An emergency stop button is mounted in a 16.2 mm hole through a 3 mm thick, 56 mm wide upright panel of 304 sheet. A 6 kg battery is lowered by hand just in front of that panel and must not strike the button's body. A pair of these parts, one 20 mm to each side of the button's axis, guides it past and stiffens the panel. From the panel's front face and the button's axis: the body reaches 14 mm forward, the battery's wall passes 16 mm forward, the panel's top edge is 41 mm up, and from 54 mm down the panel is 196 mm wide. The button's 4 mm cable turns sideways 93 mm below the axis. In a jolt, the battery's clamp bends the panel with 14 N m. The need is 200 a year, for damp indoor use.

The fin has to stand out further than the button, yet stay clear of the seated battery. That leaves 14 to 16 mm, and I choose 14.5 mm.

It is 121 mm tall, from the panel's top edge to 80 mm below the button's axis, which leaves the cable room to turn underneath. Over the top 25 mm the front edge slopes back to 3 mm, so a battery set down slightly too far back slides forward. The two front corners have 5 mm radii and don't catch on its wall.

Standing on edge, the fins also work as ribs. Across the button's hole the bare panel has only 60 mm³, and 14 N m would put 235 MPa in it, more than the 210 MPa at which 304 may yield. With two 3 mm fins it has 444 mm³ there and sees 32 MPa. Below the fins the panel is bare again. It is wider there, but the stiff fins keep the load together down to their feet, so I count on only 56 mm of it: 84 mm³ and 167 MPa, still below 210 MPa. Right at the feet the stress peaks higher, so the first panel should be loaded with 14 N m and must not stay bent.

The flat profile is laser-cut from 304 sheet of the panel's own thickness and welded on.

The part in CadQuery (millimetres):

```python
"""Guide fin. Seen from its side; x runs from the panel's front face toward the battery, y up from the fin's foot, 80 mm below the button's axis."""

import cadquery as cq

SHEET = 3  # panel and fins
CRADLE_WALL_R = 5
STOP_BODY = 17
UPSTAND_TOP = 226
FIN_Z = 105
FIN_RAMP = 25
FIN_DEPTH = STOP_BODY - SHEET + 0.5

height = UPSTAND_TOP - FIN_Z
result = (
    cq.Workplane("XY")
    .polyline([(0, 0), (FIN_DEPTH, 0), (FIN_DEPTH, height - FIN_RAMP), (SHEET, height), (0, height)])
    .close()
    .extrude(SHEET)
    .edges("|Z")
    .edges(">X")
    .fillet(CRADLE_WALL_R)
)
```
